An engine stand has a folding leg that lies in a channel. Your part is the channel's bottom.

Datum: its rear end, welded to an upright steel face. The side plates stand 52.3 mm apart, and their lower edges reach 2 mm below the leg's underside. The leg is 50.8 mm wide and rests on your part. It pivots 171 mm ahead and is pinned 281 mm ahead. When folded, its tail strikes the floor 151 mm ahead and stops there.

In use the floor is pulled lengthwise with up to 42 kN at the pivot, fading to nothing at the pin. A small caster hangs below, on the centreline 286 mm ahead. It has an M10 stem 12 mm long, with a 5 mm thin nut on it, and carries at most 340 N. Nothing may rise into the leg's space. 3,000 a year.

This is the tension side of the channel, so I keep it whole where the pull is high. A strip of S355, 52.3 × 7.94 mm, has 415 mm² of section: 42 kN gives 101 MPa. It fits between the side plates by 2 mm and stands proud below them, which leaves a corner for the welds.

The caster's stem screws straight into the plate. With 5 mm of it taken by the thin nut, 7 mm enters the floor and ends about 1 mm below the leg. No nut is needed on top, where the leg lies. The hole is drawn at the M10 thread's outer diameter; it is drilled smaller and tapped after welding, so that heat and spatter can't spoil the thread. It sits ahead of the leg pin, where the pull has gone.

The strip is laser cut 312 mm long, which leaves 21 mm of metal ahead of the hole.

CAD program (OpenSCAD, mm):

```openscad
// Hinge floor.

$fn = 96;

TUBE = 50.8;
HINGE_GAP = TUBE + 1.5; // the floor's width; leaves the leg play after welding and coating
ANGLE_T = 6.35;
HINGE_T = 7.94;
ROOT_ROOM = 3.175; // gap between the stand's rear beam and the upright steel that the floor is welded to
ANGLE_OUT = TUBE / 2 + ROOT_ROOM + ANGLE_T; // from the rear beam's middle, where MID_CASTER_Y and HINGE_END start, to the floor's rear end
MID_CASTER_Y = 321;
MID_STEM_D = 10;
HINGE_END = 347;
HINGE_L = HINGE_END - ANGLE_OUT;

eps = 0.01;

module floor_plate() {
    difference() {
        translate([-HINGE_GAP / 2, 0, 0])
            cube([HINGE_GAP, HINGE_L, HINGE_T]);
        translate([0, MID_CASTER_Y - ANGLE_OUT, -eps])
            cylinder(d = MID_STEM_D, h = HINGE_T + 2 * eps);
    }
}

floor_plate();
```
